Four quadcopter arms are clamped from above by this plate, which also carries the flight electronics. Take the craft's centre as datum, x forward, in mm.

- Below: arms 7 thick, with M3 bolts at (±33, ±23.5) that run on into 6 mm posts standing on the plate.
- Pairs of arms share M3 bolts at (±24, 0), which enter from below and need a thread here.
- A board stack on a 30.5 square stands on four M3 screws that come up through the plate and are held by it.
- A capacitor, 12.5 across and 20 long, lies along the centre line from x = −30 to −50 and is tied down with a 2.5 mm cable tie.
- A transmitter 22 high stands behind x = −52 and needs the full height there. The camera's bay starts at x = 45.
- Each arm may bring 7.2 N m at its root.
- The yearly need is 12,000.

An arm's 7.2 N m reaches the plate as pressure near the outer bolts and pull at the shared ones, so it has to be stiff. I rout it from 3 mm carbon-fibre epoxy laminate, booked under phenolic laminate.

Laminate this thin holds no useful thread. Six holes of 4.2 mm take steel press nuts instead: two for the shared bolts and four that hold the stack's screws upright. The stack holes keep more than 5 mm of material to the waist's edge. The four outer bolts only pass through, in 3.2 mm holes.

The waist is 45 mm wide, and the plate flares out round the outer bolts. It ends at x = −46.5, so 16.5 mm of the capacitor's 20 mm is supported and the transmitter keeps its height. Two slots of 4.5 × 2 mm beside the can, at x = −40, pass the tie.

The model, in FreeCAD:

```python
"""Middle plate."""

import math

import FreeCAD as App
import Part
from FreeCAD import Vector

PLATE_T = 3
BOLT_X, BOLT_Y = 33, 23.5  # each arm's own bolt, under a short standoff
KEY_X = 24  # the bolt that two arms share
STACK = 30.5
M3_CLEAR = 3.2
SLOT_W = 2
CLINCH_HOLE = 4.2
WAIST = [(35, 33, 4), (16, 22.5, 25), (-16, 22.5, 25), (-35, 33, 4)]
MIDDLE_EDGE = [(31, 5, 3), (41, 17, 6), (42, 26, 4), *WAIST, (-42, 26, 4), (-41, 18, 3), (-46.5, 10, 3)]  # its tail carries the capacitor
CAPACITOR_D, CAPACITOR_L, CAPACITOR_X = 12.5, 20, -30
TIE_X = CAPACITOR_X - CAPACITOR_L / 2
TIE_W = 2.5


def square(side, x=0):
    """The four corners of a hole pattern."""
    return [(x + a * side / 2, b * side / 2) for a in (1, -1) for b in (1, -1)]


def pair(x, y):
    return [(x, y), (x, -y)]


def both_sides(half):
    """A whole outline from its half on +y."""
    return [*half, *((x, -y, *r) for x, y, *r in reversed(half) if y)]


def outline(corners):
    """A face through corners (x, y, radius)."""
    points = [Vector(x, y, 0) for x, y, r in corners]
    arcs = []
    for i, (x, y, radius) in enumerate(corners):
        corner = points[i]
        to_last = (points[i - 1] - corner).normalize()
        to_next = (points[(i + 1) % len(points)] - corner).normalize()
        inward = (to_last + to_next).normalize()
        half_angle = to_last.getAngle(to_next) / 2
        setback = radius / math.tan(half_angle)
        middle = corner + inward * (radius / math.sin(half_angle) - radius)
        arcs.append((corner + to_last * setback, middle, corner + to_next * setback))
    edges = []
    for i, (start, middle, end) in enumerate(arcs):
        edges.append(Part.Arc(start, middle, end).toShape())
        edges.append(Part.LineSegment(end, arcs[(i + 1) % len(arcs)][0]).toShape())
    return Part.Face(Part.Wire(edges))


def drill(places, d):
    """Cutters for round holes."""
    return [Part.makeCylinder(d / 2, PLATE_T + 2, Vector(x, y, -1)) for x, y in places]


def slot(x, y, length, width):
    """Cutter for a slot along x, of this overall length."""
    r = width / 2
    h = length / 2 - r
    a, b = Vector(x - h, y - r, -1), Vector(x + h, y - r, -1)
    c, d = Vector(x + h, y + r, -1), Vector(x - h, y + r, -1)
    wire = Part.Wire([
        Part.LineSegment(a, b).toShape(),
        Part.Arc(b, Vector(x + h + r, y, -1), c).toShape(),
        Part.LineSegment(c, d).toShape(),
        Part.Arc(d, Vector(x - h - r, y, -1), a).toShape(),
    ])
    return Part.Face(wire).extrude(Vector(0, 0, PLATE_T + 2))


ARM_BOLTS = pair(BOLT_X, BOLT_Y) + pair(-BOLT_X, BOLT_Y)
KEY_BOLTS = [(KEY_X, 0), (-KEY_X, 0)]

plate = outline(both_sides(MIDDLE_EDGE)).extrude(Vector(0, 0, PLATE_T))
cutters = drill(ARM_BOLTS, M3_CLEAR)
cutters += drill(KEY_BOLTS + square(STACK), CLINCH_HOLE)  # for press nuts
cutters += [slot(x, y, TIE_W + SLOT_W, SLOT_W) for x, y in pair(TIE_X, (CAPACITOR_D + SLOT_W) / 2)]
plate = plate.cut(cutters)

result = plate
Part.show(result)
```
